A cold frame's hinged lid needs two clear panes, so 6,000 a year. Each lies in a pocket of the wooden frame:

- The clear opening is 529.5 x 324 mm.
- Measured from the edges of that opening, the pocket runs 7 mm further on three sides and 8 mm on one short side, where it is a closed groove in the centre bar. It is 2.5 mm high.
- The pane enters from below, is slid into the groove first, then laid flat and shut in by beads.
- Temperature runs from -10 to 40 °C, in full sun and rain.
- Wet snow presses on it with 320 Pa.
- Wherever it slides in its pocket, it must stay caught on all sides.
- The lid is lifted with one hand, so each pane should stay under 0.5 kg.

Glass that fits the pocket, at 2 mm, would weigh 0.9 kg. Acrylic of the same thickness weighs 541.5 x 336 x 2 mm x 1.19 g/cm³ = 0.43 kg, so it is acrylic, cut by laser from extruded sheet.

It grows 0.065 mm per metre and kelvin: over 50 K, 1.8 mm in length and 1.1 mm in width. The pocket measures 544.5 x 338 mm. A pane of 541.5 x 336 mm has 3 mm and 2 mm of room, and pushed fully into the groove it still laps 4 mm at the other end. It needs no holes, which would fix it and start cracks.

Taken as a strip across the 324 mm, 320 Pa bends 2 mm sheet to about 6 MPa, far below acrylic's breaking stress. How far it sags is for a test. The corners are rounded to 3 mm.

The part in CadQuery (millimetres):

```python
"""Pane."""

import cadquery as cq

LENGTH, DEPTH = 1170, 400  # outside of the lid's frame
FRAME_W = 38
BAR_W = 35
PANE_T = 2
PANE_LAP = 6
PANE_R = 3
LIGHT_L, LIGHT_W = (LENGTH - BAR_W) / 2 - FRAME_W, DEPTH - 2 * FRAME_W
PANE_L, PANE_W = LIGHT_L + 2 * PANE_LAP, LIGHT_W + 2 * PANE_LAP

pane = (
    cq.Workplane("XY")
    .rect(PANE_L, PANE_W)
    .extrude(PANE_T)
    .edges("|Z")
    .fillet(PANE_R)
)

result = pane
```
